This rod pulls a gear out of engagement from outside a steel axle. Datum is the axle's outer end; depths run inward. The axle's bore is 6 mm to a depth of 28, with a 7 mm countersink at that step, then 11.5 to 54; a pocket for the knob widens its first 8.5. The gear ends in a 6 mm head, at 48.5 to 50.5, on a 3.4 neck. It spins at 2,000 rpm in normal running and must not rub on the rod. Pulling 8.5 mm has to draw it along, and the rod itself must stop there. A spring, 10 outside and 8.2 inside, stands from 28 to 46.5 and pushes the rod home with 12 to 25 N. A knob with a 4 mm bore covers the tail from 8 inside to 10 outside the end, with a 2 mm cross pin 4 outside. Keep grease in and sea water out. Allow for a 200 N tug. 400 a year.

I turn it from free-cutting brass, which slides in a steel bore without rusting or seizing. The inner end is an 11 mm cup, drilled 6.5. Two 2 mm pins cross it behind the gear's head, 3.8 apart, so the neck turns between them. The head has 0.3 play both ways, but with a plain floor in the cup it could still rub: the spring sends the gear home by the cup, which stops 0.3 short of the gear's own place, and nothing moves it on. So the cup is 5.8 deep, and a 2 mm steel ball, pressed to the bottom of a 1.8 deep hole in the middle of its floor, stands 0.2 proud. The head can then meet the rod only at a point on its axis, where it hardly moves. I ask the gear's designer to leave the head's end flat, with no centre hole for the ball to sink into.

Those pins lie off centre, where a drill would slide down the round, so their holes start on milled spot faces.

The cup's back seats the spring. A 7.6 mm shoulder inside the coils ends 8.5 short of the axle's step and stops the stroke. Between its chamfer and the countersink it bears on a ring from 7 to 7.2 mm: 200 N on 2.2 mm² is 90 MPa, and even soft brass yields only at about 125. The 5.9 stem has a groove with a 4.35 root for a 4 × 1 O-ring, squeezed by about a sixth.

The 3.95 tail is weakest at its cross hole: 200 N on 4.8 mm² is 42 MPa.

CAD program (FreeCAD, mm):

```python
"""Release rod. Its cup holds the sun's head behind two pins, and its shoulder ends the stroke.

The sun is the gear that the rod pulls. z, also called w, runs outward, and the axle's outer end is at z = 104: a depth is 104 - z.
"""

import FreeCAD as App
import Part
from FreeCAD import Vector

PRESS = 0.02

UP = Vector(0, 0, 1)
FRONT = Vector(-1, 0, 0)
CARRIER_FROM = 50
OUTER_END_W = 104
SUN_NECK = 3.4
SUN_HEAD_W = 53.5
SUN_END_W = 55.5
SUN_PLAY = 0.3
RELEASE_STROKE, RELEASE_CUP, RELEASE_STEM, RELEASE_TAIL, RELEASE_PIN_D = 8.5, 11, 6, 4, 2
SUN_SPRING_FITTED, SPRING_W = 18.5, 57.5
SPRING_SEAT_W = SPRING_W + SUN_SPRING_FITTED
O_RING_ROOT = 4.35
O_RING_W = 80
TONGUE_LENGTH = 8
TONGUE_W, KNOB_PIN_W, KNOB_END_W = OUTER_END_W - TONGUE_LENGTH, OUTER_END_W + 4, OUTER_END_W + 10
RELEASE_ROD_START = CARRIER_FROM + 0.2
# the (diameter, far end) steps of the outside
RELEASE_ROD = [(RELEASE_CUP, SPRING_W), (7.6, SPRING_SEAT_W - RELEASE_STROKE), (RELEASE_STEM - 0.1, O_RING_W - 0.7),
               (O_RING_ROOT, O_RING_W + 0.7), (RELEASE_STEM - 0.1, TONGUE_W), (RELEASE_TAIL - 0.05, KNOB_END_W)]
RELEASE_ROD_EDGE = 0.2
BALL_D, BALL_PROUD = 2, 0.2  # a steel ball, pressed into the cup's floor, meets the sun's head on its axis
CUP_DEPTH = SUN_END_W + SUN_PLAY + BALL_PROUD - RELEASE_ROD_START
COUPLING_PINS = [(k * (SUN_NECK + RELEASE_PIN_D + 0.4) / 2, SUN_HEAD_W - SUN_PLAY - RELEASE_PIN_D / 2) for k in (-1, 1)]  # y and w: they lie behind the sun's head
SPOT_FACE_D, SPOT_FACE_X = 2.5, 3.8  # the holes for the coupling pins start on flats


def section(start, outside, edge):
    """Half the section of a turned piece, in the XZ plane, with its outer corners chamfered."""
    diameters = [0] + [d for d, _ in outside] + [0]
    points = [Vector(0, 0, start)]
    for k, (d, end) in enumerate(outside):
        r = d / 2
        if d > diameters[k]:
            points += [Vector(r - edge, 0, start), Vector(r, 0, start + edge)]
        else:
            points.append(Vector(r, 0, start))
        if d > diameters[k + 2]:
            points += [Vector(r, 0, end - edge), Vector(r - edge, 0, end)]
        else:
            points.append(Vector(r, 0, end))
        start = end
    points.append(Vector(0, 0, start))
    return Part.Face(Part.makePolygon(points + points[:1]))


rod = section(RELEASE_ROD_START, RELEASE_ROD, RELEASE_ROD_EDGE).revolve(Vector(0, 0, 0), UP, 360)

mouth = Vector(0, 0, RELEASE_ROD_START)
holes = [
    Part.makeCylinder(6.5 / 2, CUP_DEPTH, mouth, UP),
    Part.makeCylinder((BALL_D - PRESS) / 2, CUP_DEPTH + BALL_D - BALL_PROUD, mouth, UP),
]
for y, w in COUPLING_PINS:
    holes.append(Part.makeCylinder(SPOT_FACE_D / 2, RELEASE_CUP / 2 - SPOT_FACE_X, Vector(RELEASE_CUP / 2, y, w), FRONT))
for y, w in COUPLING_PINS + [(0, KNOB_PIN_W)]:
    holes.append(Part.makeCylinder((RELEASE_PIN_D - PRESS) / 2, RELEASE_CUP + 1, Vector(RELEASE_CUP / 2, y, w), FRONT))

result = rod.cut(holes).removeSplitter()
Part.show(result)
```
